The fan that cools a diffusion pump's fins would also chill its boiler. A two-piece shield prevents this, and your part is the upper piece. It should keep at least 10 mm of still air round the boiler wall.

Heights are from the axis of the heater tube, which leaves the boiler level at the front. The boiler wall is a 57.15 mm tube, with fluid up to 13 mm. The heater tube is 14 mm thick until 43 mm from the pump's axis, where it steps up to 20 mm. It is already fixed when your part comes down over the boiler tube from above. Your part is then tack-welded to the boiler tube.

The lower piece is a removable cup, 82.28 mm outside, with its rim at 12 mm. It has four 2.4 mm holes for 2.9 mm tapping screws, at 4.5 mm height and 45° either side of front and back. A bracket on the boiler wall starts at 25.5 mm.

The wall runs at up to 280 °C, and the pump body later sees about 800 °C in a furnace. Quantity: 1,500 a year.

The cover is an upturned pan, 85 mm across and 27.5 mm high. Its radius of 42.5 mm stays 0.5 mm inside the step on the heater tube. With a 1.2 mm wall it leaves 12.7 mm of air round the boiler.

Its top stands at 24.5 mm, which is 11.5 mm above the fluid and 1 mm under the bracket. Its rim comes down to 3 mm below the heater's axis and overlaps the cup by 15 mm, with 0.15 mm of play a side. The four 3.2 mm screw holes lie in the middle of that overlap.

A 57.55 mm hole slides over the boiler tube. The notch for the heater tube is 14.6 mm wide and open at the rim, because a closed hole could not pass the fixed tube.

304L withstands the furnace, where aluminium would melt. The pan is spun over a former, which costs far less than drawing dies at 1,500 a year. The 7 mm corner radius lets the sheet flow. Notch and holes are cut afterwards.

The model, in CadQuery:

```python
"""Shield cover, drawn rim up: z = 0 is its top face, 24.5 mm above the heater tube's axis.

The constants ending in _Z are heights above a base 15 mm below that axis.
"""

import cadquery as cq

TUBE_PLAY = 0.4
BODY_D = 57.15
HEATER_Z = 15
WELL_NECK = 14
SHIELD_T, SHIELD_R = 1.21, 7
COVER_D, COVER_Z, COVER_H = 85, 39.5, 27.5
SHIELD_SCREW_Z, SHIELD_SCREWS = 19.5, (45, 135, 225, 315)
SHIELD_NOTCH = WELL_NECK + 0.6
SHIELD_CLEAR = 3.2


def radial(r, z, angles):
    """Places on a round wall, facing outward."""
    return [
        cq.Location((0, 0, 0), (0, 0, 1), a) * cq.Location((r, 0, z), (0, 1, 0), 90)
        for a in angles
    ]


def shield(d, h, heater_z, screw_z, screw_d):
    """A spun pan, notched from its rim for the heater tube."""
    pan = (
        cq.Workplane("XY")
        .circle(d / 2)
        .extrude(h)
        .edges("<Z")
        .fillet(SHIELD_R)
        .faces(">Z")
        .shell(-SHIELD_T)
    )
    notch = (
        cq.Workplane("XY", origin=(0, -d / 2, heater_z - SHIELD_NOTCH / 2))
        .box(SHIELD_NOTCH, 10, h, centered=(True, True, False))
    )
    screws = (
        cq.Workplane("XY")
        .pushPoints(radial(d / 2, screw_z, SHIELD_SCREWS))
        .cylinder(6, screw_d / 2)
    )
    return pan.cut(notch).cut(screws)


COVER = (COVER_D, COVER_H, COVER_Z - HEATER_Z, COVER_Z - SHIELD_SCREW_Z, SHIELD_CLEAR)
COVER_HOLE = BODY_D + TUBE_PLAY

cover = shield(*COVER).faces("<Z").workplane(origin=(0, 0, 0)).hole(COVER_HOLE)

result = cover
```
